This part fixes a small camera gimbal to a model aircraft, houses its pan servo and carries the turning neck. Heights are from the mounting face, lengths from the centre of the hole pattern.

- Airframe: four M2 or M2.5 screws on 42 × 20 mm.
- Servo, inserted from below: bottom at 2.5, shaft upright 5.5 forward. Body 23 × 12.2 × 20, centred on the hole pattern. Ear holes 14 ahead and behind, ears' upper face at 18. Gear tower 11.6 across to 26.3; idler tower 5.2 across, 6 behind the shaft, to 24.8.
- Neck, closed round the pan axis in two halves: 14.5 bore from 25.2, with a 17.5 groove between 26.6 and 28.2. It must turn freely and stay on.
- The servo's lead leaves sideways; its plug, 7.6 × 2.5, must pass.
- Cover, shutting the box from below: 36.2 × 13.5, from 0.3 to 1.8. Its gate's vestige stands up to 0.5 out of its rear edge.
- Tapping screws of 1.7, from below: one 6 long through the servo's front ear, one 20 long through the cover and the rear ear.
- Seven wires from the head are tied down beside the servo.
- Knock: 50 N rearward, 56.7 up.
- 10,000 a year.

The neck needs a bearing of its own, because the knock would break the servo's shaft. A 14.2 mm collar round the gear tower runs in the 14.5 bore, and its 17.1 × 1.4 mm lip sits in the groove with 0.1 mm above and below. At the collar's foot, 50 N × 32.7 mm on about 93 mm³, where the idler's opening cuts the rear, gives 18 MPa. ABS yields near 40.

I mould it in ABS along the pan axis. The lip has flats 15.4 mm apart, inside the box's sides, so two short slides can form it. The box is 39.5 × 16.8 mm with 1.5 mm walls. Bosses hang from its roof to the servo's ears, webbed to the end walls.

The lead's notch is 4.2 mm wide and open to the bottom: the plug passes on edge and no slide is needed. Pockets under the 2.8 mm flange keep its wall even. Two slots leave a 1.8 mm bar for the wires' tie.

The part in CadQuery (millimetres):

```python
"""Base."""

from math import radians, tan
import cadquery as cq

PAN_X = -5.5  # pan axis, from the flange's centre
WALL = 1.5
DRAFT = 1.5
RIB, RIB_DRAFT = 1.0, 0.6
GATE_RECESS = 0.7  # room for a gate's vestige, which stands 0.5 at most
PILOT_D = 1.35
PILOT_DEPTH = 7.8
BOSS_D = 3.8
SERVO_H = 20
SERVO_OFFSET = 5.5  # shaft to the middle of the body
EAR_PITCH = 28
EAR_Z = 13.5
EAR_T = 2
EAR_X = (SERVO_OFFSET - EAR_PITCH / 2, SERVO_OFFSET + EAR_PITCH / 2)
TOWER_D = 11.6
TOWER_PLAY = 0.1
IDLER_D, IDLER_X, IDLER_TOP = 5.2, 6, 22.3
FLANGE_L, FLANGE_W, FLANGE_T, FLANGE_R = 51, 29, 2.8, 4
MOUNT_PITCH, MOUNT_D = (42, 20), 2.7  # for the airframe's M2 or M2.5 screws
BOX_L, BOX_W, BOX_H, BOX_R, BOX_EDGE = 39.5, 16.8, 24, 3, 0.8
PAN_SERVO_Z = 2.5
ROOF_Z = PAN_SERVO_Z + SERVO_H + 0.2
POCKET_DEPTH = 1.2  # under the flange
LEAD_NOTCH_X, LEAD_NOTCH_W, LEAD_NOTCH_H = -15.6, 4.2, 11.4  # lets the servo's plug through on edge
COVER_PLAY = 0.15
COVER_END = BOX_L / 2 - WALL - COVER_PLAY
GATE_POCKET_W, GATE_POCKET_H = 3.6, 1.9  # in the rear wall, facing the cover's gate
POCKET_W = (FLANGE_W - BOX_W) / 2 - WALL - 0.4
POCKET_Y = (BOX_W + POCKET_W) / 2 + 0.4
ANCHOR_X, ANCHOR_BAR, ANCHOR_SLOT = 2, 1.8, (2.4, 1)  # the head's wires are tied to this bar in the far flange
NECK_Z = 25.2
COLLAR_D, COLLAR_LIP_D, COLLAR_LIP_T, COLLAR_FLATS = 14.2, 17.1, 1.4, 15.4
LEDGE_T = 1.4
COLLAR_FLOAT = 0.1
COLLAR_LIP_Z = NECK_Z + LEDGE_T + COLLAR_FLOAT
COLLAR_TOP = COLLAR_LIP_Z + COLLAR_LIP_T


def rounded_rect(length, width, radius):
    return cq.Sketch().rect(length, width).vertices().fillet(radius).reset()


def pilot_holes(places, mouth=0.0, depth=PILOT_DEPTH):
    """Cored holes for tapping screws, at their size half way down, each with a lead-in."""
    draft = depth / 2 * tan(radians(RIB_DRAFT))
    plane = cq.Workplane("XY", origin=(0, 0, mouth))
    holes = plane.pushPoints(places).circle(PILOT_D / 2 + draft).extrude(depth, taper=RIB_DRAFT)
    lead_ins = plane.pushPoints(places).circle(PILOT_D / 2 + 0.3).extrude(0.4, taper=45)
    return holes.union(lead_ins)


def tower_outline():
    """The keyhole that takes a servo's gear towers."""
    return (
        cq.Sketch()
        .circle(TOWER_D / 2 + TOWER_PLAY)
        .push([(IDLER_X, 0)])
        .circle(IDLER_D / 2 + 2 * TOWER_PLAY)
        .reset()
        .clean()
    )


def box_body(inset, top, edge=0.4):
    return (
        cq.Workplane("XY")
        .placeSketch(rounded_rect(BOX_L - 2 * inset, BOX_W - 2 * inset, BOX_R - inset))
        .extrude(top, taper=DRAFT)
        .faces(">Z")
        .edges()
        .fillet(edge)
    )


def lead_notch(play=0.0, height=LEAD_NOTCH_H):
    """The pan servo's lead leaves here; the notch is open to the bottom and needs no slide."""
    return (
        cq.Workplane("XY")
        .center(LEAD_NOTCH_X, BOX_W / 2 - 1.7)
        .rect(LEAD_NOTCH_W - 2 * play, 4.4 - 2 * play)
        .extrude(height, taper=3)
    )


def tower_room():
    """The room for the pan servo's gear towers in the roof and the collar."""
    roof = cq.Workplane("XY", origin=(PAN_X, 0, ROOF_Z))
    towers = roof.placeSketch(tower_outline()).extrude(PAN_SERVO_Z + IDLER_TOP + 0.2 - ROOF_Z, taper=1)
    shaft = roof.circle(TOWER_D / 2 + TOWER_PLAY).extrude(COLLAR_TOP + 0.2 - ROOF_Z, taper=1)
    return towers.union(shaft)


def pan_collar():
    """Stands round the servo's gear tower. The lip's flats lie within the box's sides, so that two short slides form it."""
    stem, lip = COLLAR_D / 2, COLLAR_LIP_D / 2
    return (
        cq.Workplane("XZ", origin=(PAN_X, 0, 0))
        .polyline([(0, ROOF_Z + 0.5), (stem, ROOF_Z + 0.5), (stem, COLLAR_LIP_Z - 0.04), (lip - 0.3, COLLAR_LIP_Z), (lip, COLLAR_LIP_Z + 0.3), (lip, COLLAR_TOP - 0.3),
                   (lip - 0.3, COLLAR_TOP), (0, COLLAR_TOP)])
        .close()
        .revolve(360, (0, 0, 0), (0, 1, 0))
        .intersect(cq.Workplane("XY").box(BOX_L, COLLAR_FLATS, 2 * COLLAR_TOP, centered=(True, True, False)))
    )


ears = [(PAN_X + x, 0) for x in EAR_X]
boss_foot = PAN_SERVO_Z + EAR_Z + EAR_T

flange = cq.Workplane("XY").placeSketch(rounded_rect(FLANGE_L, FLANGE_W, FLANGE_R)).extrude(FLANGE_T, taper=DRAFT)
base = box_body(0, BOX_H, BOX_EDGE).union(flange)
base = base.faces("|Z").faces(">Z[1]").edges().fillet(0.4)
base = base.cut(cq.Workplane("XY").rarray(*MOUNT_PITCH, 2, 2).circle(MOUNT_D / 2).extrude(FLANGE_T))

# The collar is the pan axis's journal, on silicone grease; its lip takes a knock off the servo's shaft once the neck has rocked 0.8 degrees
base = base.union(pan_collar()).cut(box_body(WALL, ROOF_Z)).cut(tower_room())

# Bosses for the servo's ears, webbed to the end walls
foot = cq.Workplane("XY", origin=(0, 0, boss_foot))
bosses = foot.pushPoints(ears).circle(BOSS_D / 2).extrude(ROOF_Z - boss_foot, taper=-RIB_DRAFT)
webs = foot.rarray(EAR_PITCH + 5, 1, 2, 1).rect(3.4, RIB).extrude(ROOF_Z - boss_foot + 0.2, taper=-RIB_DRAFT)
base = base.union(bosses).union(webs).cut(pilot_holes(ears, boss_foot, ROOF_Z - boss_foot))

# Pockets keep the flange's wall even
side_pockets = (
    cq.Workplane("XY")
    .pushPoints([(0, -POCKET_Y), (0, POCKET_Y)])
    .placeSketch(rounded_rect(MOUNT_PITCH[0] - 6, POCKET_W, 1))
    .extrude(POCKET_DEPTH, taper=5)
)
end_pocket_x = ((BOX_L + FLANGE_L) / 2 - WALL + 0.4) / 2
end_pockets = (
    cq.Workplane("XY")
    .pushPoints([(-end_pocket_x, 0), (end_pocket_x, 0)])
    .placeSketch(rounded_rect((FLANGE_L - BOX_L) / 2 - WALL - 0.4, MOUNT_PITCH[1] - 6, 1))
    .extrude(POCKET_DEPTH, taper=5)
)
base = base.cut(side_pockets).cut(end_pockets)

# Two slots for the tie that anchors the head's wires; its strap lies in the pocket
base = base.cut(
    cq.Workplane("XY")
    .center(ANCHOR_X, POCKET_Y)
    .rarray(1, ANCHOR_BAR + ANCHOR_SLOT[1], 1, 2)
    .rect(*ANCHOR_SLOT)
    .extrude(FLANGE_T)
)
base = base.cut(lead_notch())

# A pocket in the rear wall takes the vestige of the cover's gate
base = base.cut(
    cq.Workplane("XY", origin=(COVER_END, 0, 0))
    .placeSketch(rounded_rect(2 * GATE_RECESS, GATE_POCKET_W, 0.4))
    .extrude(GATE_POCKET_H, taper=DRAFT)
)

result = base
```
